Strapped batteries slide about on a smooth deck. Please draw something grippy to go between the two on our quadcopter.

The deck is flat, with its screw heads flush. From the centre of the battery area, x across and y along the frame: the strap slots' inner edges are at x = ±18.1, and the strap must run free. Deck screws that we need to reach sit at (±11.5, -30.5) and (±11.5, 36). The deck has two triangular windows, with corners at (±3, 0), (±12, -10) and (±12, 10), which should stay open. The battery weighs 280 g and presses down with 25 N in a 9 g pull-out. Sun, damp grass, and batteries swapped many times a day. It has to stay put when the battery comes off. We use 500 a year, and every gram counts.

Grip, sun and damp point to EPDM rubber. A 2 mm sheet with its own adhesive backing stays on the deck when the battery is lifted off, and needs no screws. A flat outline in soft sheet is one stroke of a steel-rule die, with every opening cut in the same stroke.

The pad is 32 mm wide, which leaves 2.1 mm to each strap slot, so the strap doesn't rub its edge. It is about 47 mm long and ends short of the deck screws, which can be reached without peeling it. Its ends are shaped to shallow notches.

Two triangular windows match those in the deck, so no unsupported rubber hangs over a hole. Eight slanted slots, 7.2 × 3 mm, take out more weight. All corners are rounded.

The model, in CadQuery:

```python
"""Battery pad."""

import cadquery as cq

PAD_T = 2
PAD_QUARTER = [(0, -21.5, 14), (10.5, -24.5, 3.5), (11.5, -15.5, 6), (16, -10.5, 1.5)]
PAD_WINDOW = [(x, y, 1.5) for x, y in ((3, 0), (12, -10), (12, 10))]
PAD_SLOT_X, PAD_SLOTS_Y, PAD_SLOT, PAD_SLOT_ANGLE = 5, (10, 17.5), (7.2, 3), 32
SIDES = (-1, 1)


def rounded(corners):
    """A plate through corners (x, y, radius)."""
    plate = cq.Workplane("XY").polyline([corner[:2] for corner in corners]).close().extrude(PAD_T)
    for x, y, r in corners:
        plate = plate.edges(cq.selectors.NearestToPointSelector((x, y, PAD_T / 2))).fillet(r)
    return plate


def whole(half):
    """The corners of an outline that is symmetric about x = 0."""
    return half + [(-x, y, r) for x, y, r in reversed(half) if x]


PAD_OUTLINE = whole(PAD_QUARTER + [(x, -y, r) for x, y, r in reversed(PAD_QUARTER)])

pad = rounded(PAD_OUTLINE)
for side in SIDES:
    pad = pad.cut(rounded([(side * x, y, r) for x, y, r in PAD_WINDOW]))
    for end in SIDES:
        slots = (
            cq.Workplane("XY")
            .pushPoints([(side * PAD_SLOT_X, end * y) for y in PAD_SLOTS_Y])
            .slot2D(*PAD_SLOT, angle=side * end * PAD_SLOT_ANGLE)
            .extrude(PAD_T)
        )
        pad = pad.cut(slots)

result = pad
```
